Each mains winding of a small transformer starts and finishes in a wire 0.375 mm across, which has to be connected to a terminal's tail. Please design that last bare length.

The datum is on the centre line of the tail's neck, 0.2 mm below its middle. The neck is a flat strip, 2.3 mm wide, 1.0 mm thick and 2.6 mm long, standing upright between a 3.9 mm shoulder above and a 2.8 mm tip below. The plastic block's outer face is 0.95 mm in front of the datum, and nothing may stick out more than 0.2 mm past it. The wire arrives in an insulating sleeve from behind and to one side, level with the neck.

It carries 0.37 A without a break, at up to 105 °C. The joint is dipped in varnish and baked afterwards. A pull on the wire must not load the electrical bond. The product uses 200,000 of these a year, all made at the bench.

Since the winding's own copper wire is long enough, I strip its end and use that. A separate lead would add another joint.

The wire is wrapped round the neck by hand and soldered. Three full turns loop round the strip, and the sleeve is anchored under the coil's tape, so little of a pull reaches the solder. The turns advance by 1.25 wire diameters, which makes the wrap about 1.8 mm tall and fits it into the 2.6 mm neck. Once it is soldered, shoulder and tip keep it there.

A 0.1 mm gap to the strip's faces fills with solder. The wire's outside is then 0.5 + 0.1 + 0.375 = 0.975 mm from the centre, practically flush with the block's face.

Where the wire leaves the first turn it bends 40° back toward the block, and 1.5 mm stays bare before the sleeve, clear of the solder. At 0.37 A the 0.11 mm² section carries 3.35 A/mm².

The model, in FreeCAD:

```python
"""Primary end."""

import math

import FreeCAD as App
import Part
from FreeCAD import Vector

PRIMARY_WIRE = 0.375
STRIP_T = 1
NECK_W = 2.3
PRIMARY_WRAP = (PRIMARY_WIRE, 6, 1.5)  # wire, halves, reach
WRAP_FLAT = 1.8
WRAP_ANGLE = 40
SOLDER_GAP = 0.1
WRAP_PITCH = 1.25  # in wire diameters


def wrap_path(wire, halves, reach):
    """A wrap's centre line about its tail's neck, and the point and direction where its sleeve ends: it slants in from the left, crosses the front and winds down."""
    x, y, step = WRAP_FLAT / 2, (STRIP_T + wire) / 2 + SOLDER_GAP, WRAP_PITCH * wire / 2
    top = halves * step / 2
    angle = math.radians(WRAP_ANGLE)

    def on_bend(a):
        return Vector(-x - y * math.sin(a), -y * math.cos(a), top)

    direction = Vector(-math.cos(angle), math.sin(angle), 0)
    tip = on_bend(angle) + direction * reach
    edges = [
        Part.LineSegment(tip, on_bend(angle)).toShape(),
        Part.Arc(on_bend(angle), on_bend(angle / 2), on_bend(0)).toShape(),
    ]
    turn = math.hypot(y, step / 2)
    for k in range(halves + 1):
        side, z = (-1) ** k, top - k * step
        start, end = Vector(-side * x, -side * y, z), Vector(side * x, -side * y, z)
        edges.append(Part.LineSegment(start, end).toShape())
        if k < halves:
            middle = Vector(side * (x + turn), 0, z - step / 2)
            edges.append(Part.Arc(end, middle, Vector(side * x, side * y, z - step)).toShape())
    return Part.Wire(edges), tip, direction


wire, halves, reach = PRIMARY_WRAP

path, tip, direction = wrap_path(wire, halves, reach)
profile = Part.Wire([Part.makeCircle(wire / 2, tip, direction)])
winding = path.makePipeShell([profile], True, False)

x, r, z = WRAP_FLAT / 2, (STRIP_T + wire) / 2, -tip.z
slot = Part.Wire([
    Part.LineSegment(Vector(-x, -r, z), Vector(x, -r, z)).toShape(),
    Part.Arc(Vector(x, -r, z), Vector(x + r, 0, z), Vector(x, r, z)).toShape(),
    Part.LineSegment(Vector(x, r, z), Vector(-x, r, z)).toShape(),
    Part.Arc(Vector(-x, r, z), Vector(-x - r, 0, z), Vector(-x, -r, z)).toShape(),
])
solder = Part.Face(slot).extrude(Vector(0, 0, 2 * tip.z))
neck = Part.makeBox(NECK_W, STRIP_T, 2 * tip.z + 2, Vector(-NECK_W / 2, -STRIP_T / 2, z - 1))
solder = solder.cut(neck)

result = winding.fuse(solder).removeSplitter()
Part.show(result)
```
